A robot's forearm is held together by one of these on each side, 120 a year, tying its elbow bearing plate to its wrist bearing plate. With distances along and above the elbow as (x, z) in mm, the bearing plates' edges have M3 threads at (28, 16), (41, 16), (164, 43) and (177, 43) and 3 mm dowels at (21, 16), (48, 16), (157, 43) and (184, 43); 7 mm cover bosses pass through at (54, 48) and (130, 40), and one side also holds 4.2 mm press-in posts for a circuit board and cables at (66, 50), (120, 50), (44, 48) and (142, 43). The pair carries 4 N m of bending at the elbow, inside covers that leave 8 mm beside the bearing plates and whose inside arches from z = 15 at x = 80 to z = 33 at x = 156.

All the interfaces lie in one plane, so a flat laser-cut sheet does it, with dowel and post holes reamed in one jig. The dowels set the alignment of elbow and wrist axes. The screws have 3.4 mm clearance and only clamp.

Each plate takes half the moment: 2 N m over the 27 mm between the elbow's dowels is 74 N, or 12 MPa on a 3 mm pin in 2 mm sheet. The plate is at least 30 mm deep between the bearing plates, so bending hardly stresses it. I stay at 2 mm of 5052, which leaves most of the 8 mm free.

The outline climbs from elbow to wrist and stays above the covers' arch. Its corners are rounded to 4 mm. The cover bosses get 7.4 mm holes, so the covers can find their own seat.

The hole pattern is the same on both sides. One part serves left and right, and on one of them the post holes stay empty.

The model, in FreeCAD:

```python
"""Forearm side plate, drawn flat: x runs along the forearm from the elbow, y is the brief's height z, and the thickness lies along z."""

import FreeCAD as App
import Part
from FreeCAD import Vector

FOREARM = 205
CLEAR = {1.6: 2, 2: 2.4, 3: 3.4, 4: 4.5}  # ISO 273 medium; coarse for M1.6
DOWEL_SLIP = 3.05
WALL = 2
BOSS_HOLE = 7.4
SMALL_FACE = 5
PLATE_T = 6
GEAR_GAP = 1
STANDOFF_D = 4.2
TONGUE_T = 14
JOINT_SCREW_X = (28, 41)
JOINT_DOWEL_X = (21, 48)
PLATE_RISE = SMALL_FACE + GEAR_GAP
FORE_FLOOR = 31
FORE_BOSSES = [(54, 48), (130, 40)]
SIDE_T, SIDE_OUTLINE = 2, [(16, 10), (60, 10), (95, 25), (130, 32), (188, 36), (188, 58), (150, 66), (95, 66), (45, 55), (16, 38)]
FORE_BOARD_AT = (93, 50)
FORE_BOARD_PITCH = 54
FORE_CLIPS = [(44, 48), (142, 43)]
ELBOW_WHEEL_Z, WRIST_WHEEL_Z = TONGUE_T / 2, FORE_FLOOR + WALL + 1


def both(size, centre=0):
    return centre - size / 2, centre + size / 2


SIDE_SCREWS, SIDE_DOWELS = ([*[(x, ELBOW_WHEEL_Z + PLATE_RISE + PLATE_T / 2) for x in xs], *[(FOREARM - x, WRIST_WHEEL_Z + PLATE_RISE + PLATE_T / 2) for x in xs]]
                            for xs in (JOINT_SCREW_X, JOINT_DOWEL_X))
FORE_BOARD_SCREWS = [(x, FORE_BOARD_AT[1]) for x in both(FORE_BOARD_PITCH, FORE_BOARD_AT[0])]

outline = Part.makePolygon([Vector(x, y, 0) for x, y in SIDE_OUTLINE + SIDE_OUTLINE[:1]])
side = Part.Face(outline).extrude(Vector(0, 0, SIDE_T))
side = side.makeFillet(4, [e for e in side.Edges if e.BoundBox.ZLength > SIDE_T / 2])

holes = []
for places, d in ((SIDE_SCREWS, CLEAR[3]), (SIDE_DOWELS, DOWEL_SLIP), (FORE_BOSSES, BOSS_HOLE), (FORE_BOARD_SCREWS + FORE_CLIPS, STANDOFF_D)):
    for x, y in places:
        holes.append(Part.makeCylinder(d / 2, SIDE_T + 2, Vector(x, y, -1)))

result = side.cut(holes)
Part.show(result)
```
